Inside a mower's wheel leg, a round-link chain (4 mm wire, 12 mm pitch, links 13.6 mm wide) drives the wheel's axle. The chain wheel is built from two equal plates on a 20 mm shaft, 5 mm apart: every second link stands in the gap, and the links between them lie flat across both plates. Design the plate. The wheel must turn once for every 3.2 turns of a driver that holds five flat links, and it runs in a greased case of 71 mm inside radius. The chain pulls 2.0 kN, which is 120 N·m shared by the two plates. They are fixed to the shaft for good. Yearly need: 2,400.

Five flat links times 3.2 gives 16 pockets, and the link's pitch then puts the end wires on a 61.2 mm radius. Milling such pockets in a solid wheel would be slow. Split into two flat plates, the wheel can be laser cut, and the gap between them becomes the groove for the standing links.

The plate is 4.76 mm S355, which welds well to the shaft. Each pocket has a flat floor for the link to lie on and straight flanks that bear on its rounded end. The tips end at 63.7 mm, inside the case.

Four windows save weight and leave spokes 14 mm wide and a rim of 8.7 mm under the pockets. If each spoke takes a quarter of 60 N·m as plain bending, the stress is 15,000 / 155 = 97 MPa. The 20.2 mm bore slips over the shaft before welding.

The part in FreeCAD (millimetres):

```python
"""Axle sprocket."""

import FreeCAD as App
import Part
from FreeCAD import Vector
from math import asin, cos, degrees, hypot, pi, radians, sin

T5 = 4.76
LINK_D = 4
LINK_PITCH = 12
AXLE_POCKETS = 16


def polar(r, angle, centre=(0, 0)):
    return centre[0] + r * cos(radians(angle)), centre[1] + r * sin(radians(angle))


def pocket_r(pockets):
    """The pitch radius of a link chain's pocket wheel, through the end wires of the lying links."""
    return hypot(LINK_PITCH / sin(pi / 2 / pockets), LINK_D / cos(pi / 2 / pockets)) / 2


def pocket_wheel(pockets):
    """One cheek of a link chain's wheel: a lying link seats in each pocket, and a tooth bears on its end. The flanks are flat"""
    r, half = pocket_r(pockets), (LINK_PITCH + LINK_D) / 2
    angle = degrees(asin(half / r))
    wire, flank = polar(r, angle), angle + 15
    touch, floor = polar(1.8, flank + 90, wire), wire[0] - LINK_D / 2
    side = [polar((floor - touch[0]) / cos(radians(flank)), flank, touch), polar(4, flank, touch), (r + 8, half)]
    points = [Vector(x, y, 0) for x, y in side + [(x, -y) for x, y in side[::-1]]]
    pocket = Part.Face(Part.makePolygon(points + points[:1])).extrude(Vector(0, 0, T5))
    corners = [e for e in pocket.Edges if e.BoundBox.ZLength > T5 / 2 and e.CenterOfMass.x < r]
    pocket = pocket.makeFillet(2.4, corners)
    return Part.makeCylinder(r + 2.5, T5).cut(
        [pocket.rotated(Vector(0, 0, 0), Vector(0, 0, 1), 360 / pockets * i) for i in range(pockets)]
    )


end = (50**2 - 7**2) ** 0.5
corner, start, stop = Vector(7, 7, 0), Vector(end, 7, 0), Vector(7, end, 0)
outline = Part.Wire(
    [
        Part.LineSegment(corner, start).toShape(),
        Part.Arc(start, Vector(*polar(50, 45), 0), stop).toShape(),
        Part.LineSegment(stop, corner).toShape(),
    ]
)
window = Part.Face(outline).extrude(Vector(0, 0, T5))
inner = min(window.Edges, key=lambda e: e.CenterOfMass.distanceToPoint(Vector(7, 7, T5 / 2)))
window = window.makeFillet(14, [inner])

wheel = pocket_wheel(AXLE_POCKETS)
for i in range(4):
    wheel = wheel.cut(window.rotated(Vector(0, 0, 0), Vector(0, 0, 1), 90 * i))
wheel = wheel.cut(Part.makeCylinder(20.2 / 2, T5))

result = wheel
Part.show(result)
```
